A robot's head stands on this sleeve and turns with it, 45 degrees each way; 60 are needed a year. Heights are from its lower end. Two ball bearings, 35 × 47 × 7 mm, hold it at 4 to 11 and 40 to 47 mm, and the upper one bears the weight. A gear is screwed to the lower end face. The head's yoke, a flat plate with four M4 holes on a 30 mm circle, sits at 161 mm. Five head cables, a bundle 17 mm across, pass up the middle. When a hand pushes the head onto its nod stop, at 15.5 degrees, the edge of its neck opening swings to within 14.9 mm of the axis, at about 70 mm height. A person may press down with 100 N on the side of the head, 142 mm from the axis.

The bearings and the cables set the two ends of the problem: 35 mm outside, and a 22 mm bore that leaves the cables room to twist. Thick-walled 6061 tube is close to that already, so the sleeve is turned from it at both ends.

The lower 47 mm is a journal, 0.012 mm under size, that slides into the bearings by hand. Above it the sleeve grows to 38 mm, and this step rests on the upper bearing's inner ring. The wider top also gives room for M4 threads. Four M3 threads on a 28.5 mm circle take the gear below.

At 38 mm the head's opening would strike it. From 59 to 79 mm I cut a waist of 26 mm, which leaves 1.9 mm of air. It is the weakest place: 14.2 N m / 841 mm³ = 17 MPa, which 6061-T6 carries with ease.

The model, in CadQuery:

```python
"""Neck sleeve."""

import math
import cadquery as cq


def tan(degrees):
    return math.tan(math.radians(degrees))


FRONT_BOSSES = {"lower": (155, 465), "upper": (132, 1146)}
HEAD_Z = 1368
PITCH = {3: 0.5, 4: 0.7, 5: 0.8, 6: 1}  # metric coarse
CORE = {3: 2.5, 4: 3.3, 5: 4.2, 6: 5}
SHEET = 3  # thickness of the deck that carries the neck
FLANGE_HOLE = 19
TOP_DECK_Z = FRONT_BOSSES["upper"][1] + FLANGE_HOLE + SHEET
NECK_BEARING = (35, 47, 7, 40.2)
NECK_HOUSING_H = 43
NECK_LOW = TOP_DECK_Z - SHEET
SLEEVE_LOW = NECK_LOW - 4
SLEEVE_BORE = 22
SLEEVE_BOLTS = (28.5, 30)
WAIST_D, WAIST = 26, (59, 79)  # of the sleeve, where the head's opening swings past it
YOKE_LOW = -46
SHAFT_PLAY = 0.012


def tapped(locations, d, depth):
    """A blind tapped hole, down from each location: thread, run-out and drill point."""
    bottom, r = depth + 3 * PITCH[d], CORE[d] / 2
    hole = (
        cq.Workplane("XZ")
        .polyline([(0, 0), (d / 2, 0), (d / 2, -depth), (r, -depth), (r, -bottom), (0, -bottom - r / tan(59))])
        .close()
        .revolve(360, (0, 0, 0), (0, 1, 0))
        .val()
    )
    return locations.eachpoint(lambda loc: hole.moved(loc), True)


NECK_R = (NECK_BEARING[0] - SHAFT_PLAY) / 2
SLEEVE_L, SLEEVE_STEP = HEAD_Z + YOKE_LOW - SLEEVE_LOW, NECK_LOW + NECK_HOUSING_H - SLEEVE_LOW
SLEEVE_R = 19
SLEEVE_THREADS = (7, 9)

neck = cq.Workplane("XY").circle(NECK_R).extrude(SLEEVE_STEP).faces("<Z").edges().chamfer(0.5)
sleeve = (
    cq.Workplane("XY", origin=(0, 0, SLEEVE_STEP))
    .circle(SLEEVE_R)
    .extrude(SLEEVE_L - SLEEVE_STEP)
    .faces("<Z").edges().chamfer(0.3)
    .faces(">Z").edges().chamfer(0.5)
    .union(neck)
)
sleeve = sleeve.cut(cq.Workplane("XY").circle(SLEEVE_BORE / 2).extrude(SLEEVE_L))

waist = (
    cq.Workplane("XY", origin=(0, 0, WAIST[0]))
    .circle(WAIST_D)
    .circle(WAIST_D / 2)
    .extrude(WAIST[1] - WAIST[0])
)
sleeve = sleeve.cut(waist)

lower_bolts = cq.Workplane("YX").polarArray(SLEEVE_BOLTS[0] / 2, 45, 360, 4)
upper_bolts = cq.Workplane("XY", origin=(0, 0, SLEEVE_L)).polarArray(SLEEVE_BOLTS[1] / 2, 45, 360, 4)
sleeve = sleeve.cut(tapped(lower_bolts, 3, SLEEVE_THREADS[0]))
sleeve = sleeve.cut(tapped(upper_bolts, 4, SLEEVE_THREADS[1]))

result = sleeve
```
